This cover closes a round robot base from below. Heights are from the floor, places from the robot's axis (x sideways, y to the rear).

- Six M4 spacers end at height 27: (±205, −109), (±210, 98), (0, −215), (0, 236).
- The skirt's hem is at height 56, radius 278; meet it closely.
- Tyres, 127 × 46, stand at x = ±208; their axles move between heights 53 and 69, and stand 2 further ahead at the lowest.
- Casters at (±88, −195) and (±161, 141) sweep a radius of 31.5.
- A light strip, 6 wide and 7 high, is glued beneath at radius 250; its lead needs an 8 mm hole at (−16, 236).
- Five floor sensors at 0, ±40 and ±160° from straight ahead look steeply down and out. Their noses, 23 wide, reach from radius 265 at height 42 to 273 at height 50.
- Stay 20 above the floor.
- Suitcases hit it with 100 N; 1,000 a year.

A shallow dish over half a metre across suits vacuum forming at 1,000 a year; a moulding tool this size would not. I form it in ABS with a 2.8 mm wall, then rout the openings.

The floor lies against the spacers, its underside 24.2 above the ground. Glued to it, the light strip, 7 high, would hang to 17.2 and miss the 20 by 2.8. So from radius 246 outward the dish steps up by 3, to 27.2, and the strip beneath that step ends at 20.2. The wall widens from radius 258 to 277 and ends 0.5 mm below the hem. Its slope of 34°, which the step shares, releases easily from the tool.

The wheel wells are 56 × 126. That leaves 5 mm beside the tyre, and 3 mm ahead of it when the wheel hangs lowest. The caster wells are 66 across and just reach the light strip's inner edge.

Each sensor looks through a 28 × 9 window, cut straight up through the sloping wall, so its nose stands in the opening and sees the floor. Shallow grooves flank the windows at ±40°.

CAD program (CadQuery, mm):

```python
"""Base ring."""

import math
import cadquery as cq

SIDES = (1, -1)


def pairs(*points):
    """Each point and its twin across x = 0."""
    return [(side * x, *rest) for x, *rest in points for side in SIDES]


def round_base(radius, angles):
    """Places on a circle round the base, turned with it, by their angle from straight ahead."""
    return [
        cq.Location((radius * math.sin(math.radians(a)), -radius * math.cos(math.radians(a)), 0), (0, 0, 1), a)
        for a in angles
    ]


TRACK = 416
CASTERS = pairs((88, -195), (161, 141))  # as far out as their wells fit inside the light strip
CHASSIS_Z = 52
SHORT_STANDOFF = 25
RING_R, RING_TOP_R, RING_WALL, HEM_Z = 258, 277, 2.8, 56
RING_Z, RING_TOP = CHASSIS_Z - SHORT_STANDOFF - RING_WALL, HEM_Z - 0.5
RING_FLOOR, RING_STEP = (244, RING_Z), (RING_R, RING_Z + 3)  # outer radius and height of each underside; the step keeps the light strip, 7 high, 20 above the ground
RING_SCREWS = [*pairs((205, -109), (210, 98)), (0, -215), (0, 236)]
WHEEL_WELL, WHEEL_WELL_R, CASTER_WELL, RING_SCREW_HOLE = (56, 126), 12, 66, 5
IR_ANGLES = (-160, -40, 0, 40, 160)
IR_WINDOW, IR_WINDOW_R, IR_WINDOW_ROUND = (28, 9), 269, 3.2
RING_SEAMS, RING_SEAM_W, RING_SEAM_DEPTH = (-47, -33, 33, 47), 1.5, 0.7  # lines on both sides of the front corners' windows, by their angle


def ring_cone(wall=0.0, top=RING_TOP, foot=RING_STEP):
    """The base ring's dish above its step, or above its floor, as a solid, or the room in it."""
    (foot_r, z), slope = foot, (RING_TOP_R - RING_R) / (RING_TOP - RING_STEP[1])
    r = foot_r + wall * (slope - math.hypot(1, slope))
    top_r = r + slope * (top - z - wall)
    return (
        cq.Workplane("XZ")
        .polyline([(0, z + wall), (r, z + wall), (top_r, top), (0, top)])
        .close()
        .revolve(360, (0, 0, 0), (0, 1, 0))
    )


STRIP_WAY, STRIP_WAY_D = (-16, 236), 8

wheel_wells = (
    cq.Workplane("XY")
    .pushPoints(pairs((TRACK / 2, 0)))
    .rect(*WHEEL_WELL)
    .extrude(RING_TOP + 1)
    .edges("|Z")
    .fillet(WHEEL_WELL_R)
)
caster_wells = cq.Workplane("XY").pushPoints(CASTERS).circle(CASTER_WELL / 2).extrude(RING_TOP + 1)
ir_windows = (
    cq.Workplane("XY")
    .pushPoints(round_base(IR_WINDOW_R, IR_ANGLES))
    .rect(*IR_WINDOW)
    .extrude(RING_TOP + 1)
    .edges("|Z")
    .fillet(IR_WINDOW_ROUND)
)
seams = (
    cq.Workplane("XY")
    .pushPoints(round_base(IR_WINDOW_R, RING_SEAMS))
    .slot2D(16, RING_SEAM_W, 90)
    .extrude(RING_TOP)
    .cut(ring_cone(RING_SEAM_DEPTH, RING_TOP + 1))
)
screw_holes = cq.Workplane("XY").pushPoints(RING_SCREWS).circle(RING_SCREW_HOLE / 2).extrude(RING_Z + 5)
strip_way = cq.Workplane("XY").center(*STRIP_WAY).circle(STRIP_WAY_D / 2).extrude(RING_Z + 5)

ring = (
    ring_cone()
    .faces("<Z")
    .edges()
    .fillet(RING_WALL)
    .union(ring_cone(0, RING_STEP[1] + 1, RING_FLOOR))
    .faces("<Z")
    .edges()
    .fillet(RING_WALL)
    .cut(ring_cone(RING_WALL, RING_TOP + 1))
    .cut(ring_cone(RING_WALL, RING_STEP[1] + RING_WALL + 1, RING_FLOOR))
    .cut(wheel_wells)
    .cut(caster_wells)
    .cut(ir_windows)
    .cut(seams)
    .cut(screw_holes)
    .cut(strip_way)
)

result = ring
```
